- Main shaft of a crank in a walking toy robot. It turns at 90 rpm in two brick rails and carries the crank outside them.
- Datum: inner face of the inner rail. The rails fill 0 to 7.8 and 16 to 23.8 mm, a gear wheel the space between them. A spacer and two crank webs follow, up to 39.7 mm.
- The rails have 4.9 mm round holes with counterbores 6.2 mm across and 0.8 deep. Gear, spacer and webs have the system's cross holes, for 4.8 mm over 1.8 mm arms.
- A battery box passes 0.2 mm from the datum face.
- The shaft must not work its way outward.
- The farthest foot pushes 76 mm beyond the outer rail: 1.5 N walking, 8.75 N if held against a stalled motor.
- Dry, indoors. 20,000 a year.

The shaft runs dry in plastic holes and bends under an overhung crank. Acetal slides well and is stiff for a moulded plastic. It is injection moulded lying in the parting plane and gated at its outer end, which stops 0.1 mm inside the last web.

The cross section is the system's, 4.8 mm over 1.8 mm arms, with a section modulus of about 7.0 mm³. Walking gives 1.5 × 76 / 7.0 = 16 MPa. A held foot gives 95 MPa, above acetal's yield of about 65, so at the motor's full stall current the shaft would bend for good. The cross size is fixed, so the push must come down: the circuit board's designer is asked to have the driver limit each motor's current to 0.5 A, against 0.85 A stalled and 0.35 A walking. A held foot then pushes about 5 N, which gives 5 × 76 / 7.0 = 54 MPa, below the yield. The shaft relies on that limit.

A head 6.0 mm across and 0.7 thick lies in the inner rail's counterbore. It stops the shaft from creeping outward and stays clear of the battery box. Overall length is 39.6 mm. Chamfers of 0.4 mm lead the shaft into the gear and webs.

CAD program (CadQuery, mm):

```python
"""Axle 5, centred on the origin, with z pointing outward. The inner rail's inner face, the datum, is at z = -19.9."""

import math

import cadquery as cq

MODULE, PLAY = 8, 0.2
AXLE_D, AXLE_ARM = 4.8, 1.8
AXLE_END_ROOM = 0.3  # the cross section stops this far inside its five modules at each end; at the outer one this leaves room for the gate's stub
AXLE_LEAD_IN = 0.4
STOP_H = 0.7  # the head of a crankshaft's axle, in the inner rail's counterbore
PIN_FLANGE_D = 6.0


def span(studs):
    """Outside length of a piece of so many modules."""
    return studs * MODULE - PLAY


def cross(across, arm):
    r, h = across / 2, arm / 2
    e = math.sqrt(r**2 - h**2)
    return (
        cq.Workplane("XY")
        .moveTo(e, -h)
        .threePointArc((r, 0), (e, h))
        .lineTo(h, h)
        .lineTo(h, e)
        .threePointArc((0, r), (-h, e))
        .lineTo(-h, h)
        .lineTo(-e, h)
        .threePointArc((-r, 0), (-e, -h))
        .lineTo(-h, -h)
        .lineTo(-h, -e)
        .threePointArc((0, -r), (h, -e))
        .lineTo(h, -h)
        .close()
    )


modules = 5

rod = (
    cross(AXLE_D, AXLE_ARM)
    .extrude(modules * MODULE / 2 - AXLE_END_ROOM, both=True)
    .faces("<Z or >Z")
    .edges()
    .chamfer(AXLE_LEAD_IN)
)
stop = (
    cq.Workplane("XY", origin=(0, 0, -span(modules) / 2))
    .circle(PIN_FLANGE_D / 2)
    .extrude(STOP_H)
)

result = rod.union(stop)
```
